Four small range sensors watch for steps and kerbs in front of and behind a delivery-type robot, and each needs a mount on an upright sheet-metal wall that tips it 37° down from the wall's normal. The sensor is a block 24 mm wide, 14 mm high and 14 mm deep, weighs 5 g and is glued in place. The wall, 1 or 1.5 mm thick, has two 3.4 mm holes 18 mm apart, 6 mm above the mount's centre, reached from the back; mount and holes are turned 16° on the wall, so that the sensor also looks outward. At the rear of the robot the sensor's 3 mm lead goes straight back through a 5 mm hole in the wall at the mount's centre, in rain. With 50 robots a year, 200 mounts are needed.

The shape is a wedge with a tilted pocket and holes square to its foot. Milling it would take several set-ups, and 200 a year don't pay for a mould, so I print it in black PA12 powder, which needs no supports.

The foot is 28 mm wide and 24 mm high. The thickness grows from 3 mm at the bottom to 21 mm at the top, which gives the 37° slope. A pocket 1 mm deep, with 0.3 mm of play round the sensor, sets its direction while the glue cures.

Two blind 2.2 mm pilot holes, 10 mm deep, take 2.9 mm tapping screws from behind the wall. They sit in the thicker upper half, so they end inside the plastic. A 5 mm bore through the middle lines up with the hole in the wall and leaves room for a sealing sleeve round the lead.

The part in CadQuery (millimetres):

```python
"""Sensor wedge. Tips a drop sensor down from an upright wall; its y is up."""

import math
import cadquery as cq

DROP_SENSOR = (24, 14, 14)
WEDGE = (28, 24, 3)
WEDGE_TILT = 37
WEDGE_SEAT = 1
WEDGE_BORE = 5
WEDGE_SCREWS = ((9, 6), (-9, 6))
WEDGE_PILOT = (2.2, 10)

WEDGE_MIDDLE = WEDGE[2] + WEDGE[1] / 2 * math.tan(math.radians(WEDGE_TILT))

w, length, thin = WEDGE
seat = (
    cq.Workplane("XY")
    .box(DROP_SENSOR[0] + 0.6, DROP_SENSOR[1] + 0.6, 2 * WEDGE_SEAT)
    .rotate((0, 0, 0), (1, 0, 0), WEDGE_TILT)
    .translate((0, 0, WEDGE_MIDDLE))
)
wedge = (
    cq.Workplane("YZ")
    .polyline([(-length / 2, 0), (length / 2, 0), (length / 2, 2 * WEDGE_MIDDLE - thin), (-length / 2, thin)])
    .close()
    .extrude(w / 2, both=True)
    .edges("|Z")
    .fillet(2)
    .cut(seat)
    .copyWorkplane(cq.Workplane("XY"))
    .circle(WEDGE_BORE / 2)
    .cutBlind(2 * WEDGE_MIDDLE)
    .copyWorkplane(cq.Workplane("XY"))
    .pushPoints(WEDGE_SCREWS)
    .circle(WEDGE_PILOT[0] / 2)
    .cutBlind(WEDGE_PILOT[1])
)

result = wedge
```
